- Cuts plastic insulation on wires of 1 to 4 mm while circling them at 1,350 rpm, then holds the cut slug as the wire is pulled out with 40 N.
- Datum: plane of the cut and spindle axis; "ahead" is toward the operator, where the wire enters.
- Hinge: 3.97 mm shoulder in the plane of the cut, 10.5 mm off the axis, in a fork 5.2 mm wide. The edge stands 2.4 mm off the axis at rest.
- Seat: lip 1.5 mm ahead, 5.7 to 6.8 mm off the axis.
- At speed the fork moves 1.8 mm inward. The entering wire swings the edge back by up to 17°. The blade must then lever the fork outward again, against a fixed 11 mm collar that lies 3.5 to 6.5 mm ahead.
- A slot 11 mm wide, with its floor 7 mm ahead, gives room beyond the hinge and must stop the swing near 20°.
- With no wire, rotation should keep the blade seated.
- 1,000 a year, plus spares.

The edge rubs on plastic and copper all day, so it is tungsten carbide. Its outline is the same across the 5 mm width. It can therefore be pressed along the hinge bore and sintered close to shape; sides, back, bore and bevel are ground with diamond.

The blade is a bell crank. From hinge to edge it measures 8.1 mm, 1.5 mm thick, with a 25° bevel toward the entering wire. The back is flat for 3.15 mm from the edge, to hold the slug; a 45° ramp then leads the slug over the eye.

A heel with a 1 mm radius reaches ahead to the collar. With the fork moved in and the blade seated, it clears the collar by 0.4 mm. Once the wire swings the blade, it touches and pushes the fork out.

A 3 mm thick tail reaches 13.5 mm beyond the hinge. It meets the slot's floor at 19.9°. Its mass lies ahead of the hinge, so rotation turns the edge onto its seat.

CAD program (CadQuery, mm):

```python
"""Blade. A bell crank; origin in the middle of the edge, x away from the spindle, z ahead. The entering wire swings it back, and its heel levers the fork outward.
Rotation still drives the fork inward, and so feeds the edge in until the fork is back at its inner end. The pull seats the blade, whose flat back holds the slug."""

import math
import cadquery as cq

BLADE_W, BLADE_T, BLADE_BEVEL = 5, 1.5, 25
BLADE_OPEN, BLADE_SCREW_R = 2.4, 10.5  # from the spindle to the edge and to the screw, at rest
BLADE_ARM = BLADE_SCREW_R - BLADE_OPEN
BLADE_EYE_R, BLADE_BORE, BLADE_ROOT = 3.5, 4, 0.5
BLADE_BACK = BLADE_ARM - BLADE_EYE_R * math.sqrt(2)  # flat; beyond it a ramp of 45 degrees leads the slug over the eye
TAIL_L, TAIL_T = 12, 3  # from the screw to the centre of the tail's round end
HEEL_H, HEEL_IN, HEEL_R, HEEL_FOOT = 5.2, 1.8, 1, 2  # from the screw to the centre of the heel's round end, forward and inward; its foot lies outward

ramp = (BLADE_ARM - BLADE_BACK) / 2
heel_l = math.hypot(HEEL_FOOT + HEEL_IN, HEEL_H)
heel_angle = math.degrees(math.atan2(HEEL_H, -HEEL_IN - HEEL_FOOT))

blade = (
    cq.Workplane("XZ", origin=(0, BLADE_W / 2, 0))
    .polyline([
        (0, 0), (BLADE_BACK, 0), (BLADE_ARM - ramp, -ramp), (BLADE_ARM, BLADE_T), (BLADE_T / math.tan(math.radians(BLADE_BEVEL)), BLADE_T),
    ])
    .close()
    .extrude(BLADE_W)
    .moveTo(BLADE_ARM, 0)
    .circle(BLADE_EYE_R)
    .extrude(BLADE_W)
    .moveTo(BLADE_ARM + (HEEL_FOOT - HEEL_IN) / 2, HEEL_H / 2)
    .slot2D(heel_l + 2 * HEEL_R, 2 * HEEL_R, heel_angle)
    .extrude(BLADE_W)
    .moveTo(BLADE_ARM + TAIL_L / 2, TAIL_T / 2)  # at speed the tail keeps the idle blade on its seat
    .slot2D(TAIL_L + TAIL_T, TAIL_T)
    .extrude(BLADE_W)
)


def on_eye(edge):
    c = edge.Center()
    return abs(math.hypot(c.x - BLADE_ARM, c.z) - BLADE_EYE_R) < 0.01 and c.z > -1


result = (
    blade.edges("|Y")
    .filter(on_eye)
    .fillet(BLADE_ROOT)
    .moveTo(BLADE_ARM, 0)
    .circle(BLADE_BORE / 2)
    .cutThruAll()
)
```
